A frameless motor's magnet ring must be carried on a slimmer shaft, between two ball bearings. Distances run rearward from the front bearing's rear face.

- Shaft: 11.98 mm, with a 3 mm wide key from 4 to 14 that stands 1.2 mm out.
- Magnet ring: steel yoke, 32 mm bore, from −0.5 to 17.5. It will be bonded on with a film of about 0.025 mm.
- Front bearing: inner ring 15.8 mm across; its fixed outer ring's face starts at 20.4 mm across.
- Rear bearing: begins at 18.5; inner ring 13.8 mm across, outer ring's face from 18.4 mm across. The boss round it is 30 mm across and starts at 18.
- Between the rings, the front bearing's seal and the rear one's shield stand still, 0.4 mm back from the bearings' faces.
- A nut clamps the whole row, so this part also spaces the inner rings.
- 2.45 N m peak, 3,000 rpm, up to 130 °C.
- Make 100 a year.

Three jobs meet here: carrying the magnets, passing torque and spacing the bearings. The hub is 18.5 mm long and touches both inner rings with short noses 17 mm across, inside the fixed faces that start at 18.4 and 20.4 mm. Between them the rim stands back 0.4 mm in front and 1 mm behind, so it rubs on nothing.

The rim is 31.95 mm across, which leaves the 0.025 mm film. The bond sees about 0.1 MPa at peak torque: 2,450 N mm over some 16 mm of length at 16 mm radius. Stainless 420 grows nearly as the steel yoke does, so heat hardly strains the film.

A broached keyway, 1.4 mm deep, runs right through. The key takes 2,450 / 6 = 408 N. About 0.95 mm of wall remains over the keyway's corners in the noses. Everything else is turned from bar.

The model, in FreeCAD:

```python
"""Rotor hub. Its axis is z, which runs rearward; the front bearing's rear face, the brief's zero, is at z = 70."""

import math
import FreeCAD as App
import Part
from FreeCAD import Vector

LEAD_IN = 0.5
EDGE = 0.3
GLUE = 0.05  # off a bonded diameter

HOUSING_END = 87.5
RUNNING_GAP = 0.4
RING_END = 62.5
ROTOR_BORE = 32
BULKHEAD_AT = RING_END + 0.5
FRONT_BEARING = (12, 24, 6)
FRONT_BEARING_AT, REAR_BEARING_AT = BULKHEAD_AT + 1, 88.5
HUB_AT = FRONT_BEARING_AT + FRONT_BEARING[2]
HUB_RIM_AT = HUB_AT + RUNNING_GAP
HUB_NOSE_D = 17
KEY = 3
KEYWAY_DEPTH = 1.4
HUB_OUTSIDE = [(HUB_NOSE_D, HUB_AT), (HUB_NOSE_D, HUB_RIM_AT), (ROTOR_BORE - GLUE, HUB_RIM_AT, LEAD_IN), (ROTOR_BORE - GLUE, HOUSING_END, LEAD_IN), (HUB_NOSE_D, HOUSING_END), (HUB_NOSE_D, REAR_BEARING_AT)]
HUB_BORE = [(FRONT_BEARING[0], HUB_AT, EDGE), (FRONT_BEARING[0], REAR_BEARING_AT, 0.2)]


def half_section(outside, bore):
    """The closed (radius, station) polygon of a turned piece, with its chamfers."""
    ring, points = [(p[0] / 2, *p[1:]) for p in [*outside, *bore[::-1]]], []
    for k, p in enumerate(ring):
        if len(p) == 2:
            points.append(p)
            continue
        for q in (ring[k - 1], ring[(k + 1) % len(ring)]):
            t = p[2] / math.dist(p[:2], q[:2])
            points.append((p[0] + (q[0] - p[0]) * t, p[1] + (q[1] - p[1]) * t))
    return points


def section(outside, bore):
    points = [Vector(r, 0, z) for r, z in half_section(outside, bore)]
    return Part.Face(Part.makePolygon(points + points[:1]))


def keyway(start, end, bore):
    return Part.makeBox(bore / 2 + KEYWAY_DEPTH, KEY, end - start, Vector(0, -KEY / 2, start))


hub = section(HUB_OUTSIDE, HUB_BORE).revolve(Vector(0, 0, 0), Vector(0, 0, 1), 360)
hub = hub.cut(keyway(HUB_AT, REAR_BEARING_AT, FRONT_BEARING[0]))

result = hub
Part.show(result)
```
